- The rotor's shaft in a robot's knee drive: 4.7 N m peak, 3,400 rpm.
- Positions are from the front face of the rotor's magnet ring; plus is backward.
- Magnet ring: bore 36 mm, 0 to 25.5, bonded on.
- Ball bearings 10 x 15 x 4, inner rings 12.3 mm outside: front one at -7 to -3, rear one at 21.5 to 25.5. The rear one's holder, 22 mm across, reaches forward to 21.5 inside the magnet ring.
- Sun gear: its head begins at -7.5; its 6.02 mm shank is pressed in between -0.5 and 7.5.
- Encoder ring: bore 10.05 mm, at 28.5 to 30.
- A 2 mm stem from the output runs through the middle and carries a 4 mm magnet at 28 to 30. A sensor behind reads this magnet, so its field must not be disturbed.
- 60 needed a year.

The output's magnet turns inside the shaft's rear end, and ordinary steel round it would draw off the field that the sensor reads. So the shaft is of non-magnetic stainless 303, turned from both ends.

A 6 mm bore runs through. It grips the sun's shank and leaves 1 mm round the magnet. The press fit lies in the thick hub, clear of the front journal. But the shank goes in from the front, and a plain 6 mm bore would force its 6.02 mm through that journal first: 0.02 mm too tight, which can leave the 2 mm wall swollen under its bearing. So the bore is opened to 6.1 mm from the front end to -0.5, 7 mm deep. The shank passes there with 0.08 mm to spare, and the grip in the hub stays whole.

The journals are 10 mm, to k5. Their shoulders are 11.6 mm, so they touch the inner rings only.

The hub, just under 36 mm, ends after 21 mm, and the magnet ring overhangs it by 4.5. The rear bearing sits under that overhang, which shortens the drive. A flange of 38 mm, 1.2 thick, stops the ring in front. The bond is lightly loaded: 4.7 / 0.018 = 261 N over 2,375 mm² is 0.11 MPa.

The solid hub weighs about 0.17 kg, which I accept for a simple part.

The part in CadQuery (millimetres):

```python
"""Knee rotor shaft. The front face of the magnet ring lies at z = -35.5, and backward is -z."""

import cadquery as cq

LEAD_IN = 0.3
PROUD = 1.5  # the output bearing stands out of the housing and centres it in its link
BULKHEAD, SHIELD, PAD = 3.5, 2, 0.5

width = 10  # of the output bearing
gear_length = 19
stack, turns, rotor_bore = 26, 3.5, 36  # stack, end turns, rotor bore
journal, seat_width = 10, 4  # rotor bearing: bore, width
sun_shank = journal / 2 + 1

z_race = PROUD - width
z_gear = z_race - gear_length
z_stack = z_gear - BULKHEAD - 0.5 - turns
z_rear_bearing = z_stack - stack + 4
z_shield = z_stack - stack - turns - 0.5
z_board = z_shield - SHIELD - PAD
z_magnets = z_board + 2

r, shoulder, hub = journal / 2 + 0.003, journal / 2 + 0.8, rotor_bore / 2 - 0.02  # the journals are k5
front, rear = z_gear - 1 - seat_width, z_rear_bearing
entry = sun_shank / 2 + 0.05  # the sun's shank passes freely under the front journal, and is gripped in the hub only

profile = [
    (entry, z_gear - 0.5),
    (r - LEAD_IN, z_gear - 0.5),
    (r, z_gear - 0.5 - LEAD_IN),
    (r, front),
    (shoulder, front),
    (shoulder, z_stack + 0.7),
    (rotor_bore / 2 + 1, z_stack + 0.7),
    (rotor_bore / 2 + 1, z_stack - 0.5),
    (hub, z_stack - 0.5),
    (hub, rear + 0.5 + 0.5),
    (hub - 0.5, rear + 0.5),
    (shoulder, rear + 0.5),
    (shoulder, rear),
    (r, rear),
    (r, z_magnets + LEAD_IN),
    (r - LEAD_IN, z_magnets),
    (sun_shank / 2, z_magnets),
    (sun_shank / 2, z_stack),
    (entry, z_stack),
]

result = cq.Workplane("XZ").polyline(profile).close().revolve(360, (0, 0, 0), (0, 1, 0))
```
